- Job: hold the outer ring of a motor's front ball bearing against a shoulder in its bracket. Datum: the bearing's rear face, on the shaft axis.
- Bearing: 80 mm outside. Only the ring's face between 70 and 80 mm may be touched; shields and inner ring lie inside that.
- The bracket's hub ends 0.4 mm ahead of the datum and must stay clear.
- Four M6 screws come from the front on a 90 mm circle. Their tips end 6 mm behind the datum, and they are set to 5 N m.
- Room: the turning rotor begins 10 mm behind the datum; coil insulation begins at 113 mm diameter. A 47 mm shaft turns inside.
- Load: 980 N rearward from the shaft, besides the screws' pull.
- Needed: 4,000 a year.

This is a flat ring with four threads, so it is laser-cut from plate and tapped right through for M6. The 70 bore keeps it off the shields; the 104 outside leaves 4 mm of steel beyond each thread.

The thickness comes from the screws. At 5 N m each pulls 5/(0.2 × 0.006) = 4.2 kN, 16.7 kN in all, which dwarfs the 980 N. They pull at a radius of 45, while the bearing pushes back at about 37.5, so the ring tries to dish. The moment in its section is 16,700 × 7.5/2π = 19,900 N mm. Beside a thread the section is 11 × 8, with a modulus of 117 mm³, so the stress is 170 MPa against S235's 235. A 6 mm plate would reach about 300 MPa and yield. At 8 mm the rim tips by about 0.1, so the 0.4 gap stays open, and 2 mm remain to the rotor.

CAD program (CadQuery, mm):

```python
"""Bearing retainer."""

import cadquery as cq

COVER_PCD = 90
COVER_SCREW_D = 6
RETAINER_D, RETAINER_BORE_D, RETAINER_T = 104, 70, 8

result = (
    cq.Workplane("XY")
    .circle(RETAINER_D / 2)
    .circle(RETAINER_BORE_D / 2)
    .extrude(RETAINER_T)
    .cut(
        cq.Workplane("XY")
        .polarArray(COVER_PCD / 2, 45, 360, 4)
        .circle(COVER_SCREW_D / 2)
        .extrude(RETAINER_T)
    )
)
```
